Thirteen leads, 3 to 6 mm thick, run back past the steered drive of a tow tug and must never touch it. Design what carries them.

Datum: the inner face of the right chassis wall, at floor level, abreast of the steering axis. That axis is 190 mm inboard. Six leads arrive from the front, 150 mm ahead of the datum; seven drop in from the console above. All leave 500 mm behind it.

The drive's turning parts reach 175 mm from their axis up to 417 mm above the floor, and 120 mm above that. The steel wall has two windows: from 140 mm ahead to 80 mm behind the datum, 445 to 575 mm high; and from 230 to 450 mm behind, 415 to 545 mm high.

The only load is the leads' weight. It is dry there, with some vibration. 60 a year.

The leads need a floor and two sides, and an open top, because seven of them come in from above. That makes a plain channel, laser-cut from 1.9 mm DC01 and folded twice.

It is 650 mm long, to cover the whole run from 150 mm ahead to 500 mm behind. Outside it measures 56 × 30 mm. The 52 mm inside takes seven leads side by side at 7 mm pitch, and the depth takes a second layer over them.

Against the wall, its inboard side stands 190 − 56 = 134 mm from the steering axis. That clears the 120 mm sweep by 14 mm, provided that the channel hangs above the wider parts, which end at 417 mm.

One side lies flat on the wall and is welded where the wall is solid, between and beside the windows. It needs no holes or brackets for that.

A loose lead that shakes or springs out over the side is 14 mm from the drive, so cable ties hold the leads down. Pairs of 6 × 3 mm slots in the floor take ties 4.8 mm wide, at 100 mm ahead of the datum and at 50, 200, 350 and 480 mm behind it. The slots lie long way along the channel and 30 mm apart across it, which leaves 27 mm between them. Even thirteen leads of 6 mm draw together into a bundle of about 25 mm, which fits there and stays below the top of the sides. The ties' heads stay inside the channel, with their tails cut off. Their straps pass under the floor, 438 mm up, and so still clear the drive's wider parts by 19 mm.

On the floor's bare cut ends the leads would chafe. A 47 mm length of rubber edge trim for 2 mm sheet, clipped on between the bends, covers each.

The part in build123d (millimetres):

```python
"""Cable trough. x = 0 is the wall's inner face; y runs to the rear, with the brief's datum at y = 220; z = 0 is the trough's underside, which hangs 438 mm above the floor."""

from build123d import *

SHEET, SHEET_R = 1.9, 2.5  # thickness, and inside bend radius
TROUGH_W = 56
TROUGH_Y = (70, 720)  # rubber edge trim goes over the floor's two cut ends
TIE_SLOT, TIE_SPAN = (3, 6), 30  # for cable ties 4.8 mm wide; a pair's slots stand so far apart, centre to centre
TIE_Y = (120, 270, 420, 570, 700)


def outline(*points):
    """A polygon; a point's third number rounds that corner."""
    flat = [tuple(point[:2]) for point in points]
    area = sum(a[0] * b[1] - a[1] * b[0] for a, b in zip(flat, flat[1:] + flat[:1]))
    with BuildSketch() as shape:
        Polygon(*(flat if area > 0 else flat[::-1]), align=None)
        for x, y, *radius in points:
            if radius:
                fillet(shape.vertices().sort_by_distance((x, y, 0))[0], radius[0])
    return shape.sketch


def rounded(width, length, radius):
    with BuildSketch() as shape:
        RectangleRounded(width, length, radius)
    return shape.sketch


def folded(points, thickness, *radii):
    """The section of a bent sheet: one face follows the points, and the metal lies to their left. The radii are inside; the last one repeats."""
    line = [Vector(*point) for point in points]
    ways = [(b - a).normalized() for a, b in zip(line, line[1:])]
    lefts = [Vector(-way.Y, way.X) for way in ways]
    face, back = [], []
    for k, (point, before, after) in enumerate(zip(line, lefts[:1] + lefts, lefts + lefts[-1:])):
        other = point + (before + after) * (thickness / (1 + before.dot(after)))
        face.append([point.X, point.Y])
        back.append([other.X, other.Y])
        if 0 < k < len(line) - 1:
            radius, turns_left = radii[min(k, len(radii)) - 1], before.cross(after).Z > 0
            face[-1].append(radius + thickness * turns_left)
            back[-1].append(radius + thickness * (not turns_left))
    return outline(*face, *reversed(back))


def prism(sketch, start, end, plane=Plane.XY, mode=Mode.ADD):
    """Extrudes a sketch between two heights over a plane."""
    extrude(plane.offset(start) * sketch, amount=end - start, dir=plane.z_dir, mode=mode)


with BuildPart() as trough:
    prism(folded([(-TROUGH_W, 30), (-TROUGH_W, 0), (0, 0), (0, 30)], SHEET, SHEET_R), -TROUGH_Y[1], -TROUGH_Y[0], Plane.XZ)
    for y in TIE_Y:  # the ties hold the leads down on the floor
        for side in (-1, 1):
            prism(Pos((side * TIE_SPAN - TROUGH_W) / 2, y) * rounded(*TIE_SLOT, 1), 0, SHEET, mode=Mode.SUBTRACT)

result = trough.part
```
